On a drone's motor, this piece holds the propeller down against its own lift. A craft has eight, so 4,000 are needed a year.

- The propeller's hub is nylon, 3 mm thick and 10.8 mm wide. Its flat top ends 8 mm from the axis in both directions along the blades, which rise beyond that.
- Under the hub, the motor cap has three M2 threads, 3.6 mm deep, evenly spaced on a 12 mm circle. One stands beside the hub, square to the blades; the other two lie under it. The hub has 2.4 mm holes for the screws; the one at its side is only a notch, 0.6 mm deep.
- The motor's pilot ends 0.4 mm below the hub's top.
- Lift is 10 N and torque 0.14 N m, at up to 9,500 rpm.
- Customers take it off outdoors to change propellers.

The screws must stay tight on a nylon hub, so the plate that spreads their load should not creep. Aluminium sheet does that for little weight. The hub itself still creeps, so the screws also need thread lock, put on afresh at each change of propeller. A laser cuts the outline; the holes are drilled and countersunk in a jig, and the plate is tumbled and anodised.

It is a 14 mm disc with a lobe round each screw. The lobes have a radius of 2.8 mm. The two over the hub then reach 5.2 + 2.8 = 8 mm along the blades, just to the end of the flat.

The thickness is 2 mm. The countersinks, 4.5 mm wide, go 1.15 mm deep and leave 0.85 mm under the heads, so nothing stands proud at speed. A stock M2 × 8 screw then has 8 − 2 − 3 = 3 mm of thread in the cap. The pilot stops below the hub's top, so the middle needs no hole.

The part in build123d (millimetres):

```python
"""Clamp plate."""

import math
from build123d import *

CLAMP_HOLE = 2.2
CLAMP_SINK = 4.5
CLAMP_D, CLAMP_T, CLAMP_PITCH_R, CLAMP_LOBE_R = 14, 2, 6, 2.8


def polar(r, angle):
    return r * math.cos(math.radians(angle)), r * math.sin(math.radians(angle))


CLAMP_HOLES = [polar(CLAMP_PITCH_R, 120 * k) for k in range(3)]


def clamp_outline():
    with BuildSketch() as outline:
        Circle(CLAMP_D / 2)
        with Locations(*CLAMP_HOLES):
            Circle(CLAMP_LOBE_R)
        fillet([v for v in outline.vertices() if abs(v.Y) > 0.1], 1)
    return outline.sketch


with BuildPart() as clamp:
    extrude(clamp_outline(), amount=CLAMP_T)
    with Locations(*[(x, y, CLAMP_T) for x, y in CLAMP_HOLES]):
        CounterSinkHole(CLAMP_HOLE / 2, CLAMP_SINK / 2, counter_sink_angle=90)

result = clamp.part
```
